This is the motor-side half of a small jaw coupling between a gearmotor and a pulley shaft. It must part axially when the motor is lifted out.

The gearmotor shaft is 6 mm, with a flat 2.5 mm from its axis. The pulley shaft ends in two opposed claws, 4 mm wide, 5 mm long, lying between radii of 3.5 and about 7 mm. A bought elastomer spider, 5.5 mm thick, fits between those and two like claws at right angles. Measured from the spider's motor-side face, the space toward the motor is 13 mm long and at its narrowest 16 mm in diameter; nothing may stick out of it. The gearmotor shaft ends level with that face, and its flat runs 9.5 mm back from there. The hub is fixed to the shaft before the motor goes in. Peak torque is 1.1 Nm, reversing, at 400 rpm. Quantity: 300 a year.

A 16 mm bore leaves room for a 15 mm hub with 0.5 mm all round. I turn it from 6061-T6 and mill the claws: two, 4 mm wide and 5 mm long, matching those on the pulley shaft.

At 1.1 Nm each claw pushes with 1.1/(2 × 0.0055) = 100 N. Over its 4 × 5 mm flank that is 5 MPa on the elastomer, and about 6 MPa of shear at the claw's root.

The body is 9 mm long with a reamed 6 mm bore. One M3 set screw bears on the shaft's flat, 3 mm from the claw end of the body. A 4 mm long screw ends 6.5 mm from the axis, so it stays below the 7.5 mm surface and can't catch in the bore. A clamping hub would run truer, but its screw needs more diameter than there is.

The part in CadQuery (millimetres):

```python
"""Coupling hub."""

import cadquery as cq

SHAFT_D = 15
CLAW_W = 4
CLAW_H = 5
CLAW_R = 3.5
HUB_L = 9
MOTOR_SHAFT_D = 6
LEAD_IN = 0.4
HUB_SCREW_D = 3
HUB_SCREW_DEPTH = 5

claws = (
    cq.Workplane("XY")
    .circle(SHAFT_D / 2)
    .extrude(-CLAW_H)
    .intersect(cq.Workplane("XY").rect(CLAW_W, 2 * SHAFT_D).extrude(-CLAW_H))
    .cut(cq.Workplane("XY").rect(SHAFT_D, 2 * CLAW_R).extrude(-CLAW_H))
)

# Reamed bore for the motor shaft, with a lead-in at the top
hub = (
    cq.Workplane("XY")
    .circle(SHAFT_D / 2)
    .circle(MOTOR_SHAFT_D / 2)
    .extrude(HUB_L)
    .faces(">Z")
    .edges(cq.selectors.RadiusNthSelector(0))
    .chamfer(LEAD_IN)
    .union(claws)
)

# Screw hole from the side into the bore
screw_hole = (
    cq.Workplane("YZ", origin=(SHAFT_D / 2, 0, HUB_L / 3))
    .circle(HUB_SCREW_D / 2)
    .extrude(-HUB_SCREW_DEPTH)
)

result = hub.cut(screw_hole)
```
